At the front of each rubber track on a mower, an idler wheel slides to set the tension. This part holds the wheel and passes its load to a sliding stem. Sizes in mm from the wheel's axle:

- Wheel 124 in diameter; its axle parts are 96 long and are clamped by an M10 bolt with 40 washers.
- Stem: 34 square tube, running rearwards, centred 27 below the axle.
- The stem's guide begins 140 behind the axle. The wheel must be able to move 55 back from here.
- The track's guide teeth hang down to 40 above the axle, within 23 of the middle.
- Peak reverse drive loads the axle with 2.3 kN rearwards and 0.8 kN downwards.
- The stem's front end is closed by this part and must still be vented.

Needed: 800 a year, for work in mud.

A U-shaped fork, laser cut from 6 mm S355 and folded twice at 10 mm inside radius, gives two cheeks and a web in one piece, with a single weld at the stem.

The cheeks stand 96 mm apart to clamp the axle parts. The web's back lies 82 mm behind the axle, which leaves 14 mm behind the wheel. At 85 mm, 140 less the 55 of travel, the bare web would meet the guide just at the end of its stroke. But that leaves no room for the weld: the guide clears the stem by only 1 mm, so a 3 mm fillet round the stem meets its mouth about 2 mm early, and the wheel would move back only 53. From 82 mm it moves back 140 - 82 - 2 = 56.

The web is 80 mm high, and its top, 35 above the axle, passes 5 mm under the track's teeth. Each cheek pushes with 1.15 kN at 34 mm from the stem's edge: 39,100 / 480 = 81 MPa in the web.

The cheeks taper to a 24 mm radius round the 11 mm bolt hole, enough for the washer. An 8 mm hole in the web vents the stem.

The part in build123d (millimetres):

```python
"""Idler fork."""

import math
from build123d import *

X = Vector(1, 0, 0)
Z = Vector(0, 0, 1)
CLEAR = {3: 3.4, 4: 4.5, 5: 5.5, 6: 6.6, 8: 9, 10: 11, 12: 13}  # clearance holes
IDLER_Z = 210
WHEEL_GAP = 96
AXLE_THREAD = 10
BEAM_TOP = 163
GUIDE = 40
STEM_Z = BEAM_TOP + GUIDE / 2
FORK_T = 6
FORK_R = 10
FORK_REACH = 82  # stops 3 short of the guide at full travel, for the stem's weld
FORK_TOP = 245
FORK_END_R = 24


def at(point, way=Z, x=None):
    """The place whose z points along way."""
    return Location(Plane(origin=tuple(point), z_dir=way, x_dir=x))


def polar(r, degrees, centre=(0, 0)):
    return (centre[0] + r * math.cos(math.radians(degrees)), centre[1] + r * math.sin(math.radians(degrees)))


def folded(points, t, r):
    """Section of folded sheet: one face runs through points, the metal lies to their left, r is the inside radius."""
    face = [Vector(p) for p in points]
    left = [Z.cross(b - a).normalized() for a, b in zip(face, face[1:])]
    pairs = list(zip([left[0], *left], [*left, left[-1]]))
    back = [p + (a + b) * (t / (1 + a.dot(b))) for p, (a, b) in zip(face, pairs)]
    with BuildSketch() as section:
        Polygon(*face, *back[::-1], align=None)
        for p, q, (a, b) in list(zip(face, back, pairs))[1:-1]:
            outer, inner = (p, q) if a.cross(b).Z > 0 else (q, p)
            fillet(section.vertices().sort_by_distance(outer)[0], r + t)
            fillet(section.vertices().sort_by_distance(inner)[0], r)
    return section.sketch


half, low, high = WHEEL_GAP / 2 + FORK_T, BEAM_TOP + 2 - IDLER_Z, FORK_TOP - IDLER_Z
with BuildPart() as fork:
    with BuildSketch(Plane.XY.offset(low)):
        add(folded([(-FORK_END_R - 1, -half), (FORK_REACH, -half), (FORK_REACH, half), (-FORK_END_R - 1, half)], FORK_T, FORK_R))
    extrude(amount=high - low)
    with BuildSketch(Plane.XZ):
        with BuildLine():
            knee, top, under = FORK_REACH - 28, polar(FORK_END_R, 100), polar(FORK_END_R, 252)
            Polyline(top, (knee, high), (FORK_REACH + 1, high), (FORK_REACH + 1, low), (knee, low), under)
            ThreePointArc(under, (-FORK_END_R, 0), top)
        make_face()
        Circle(CLEAR[AXLE_THREAD] / 2, mode=Mode.SUBTRACT)
    extrude(amount=2 * half, both=True, mode=Mode.INTERSECT)
    with Locations(at((FORK_REACH, 0, STEM_Z - IDLER_Z), X)):
        Cylinder(4, 4 * FORK_T, mode=Mode.SUBTRACT)  # vents the stem

result = fork.part
```
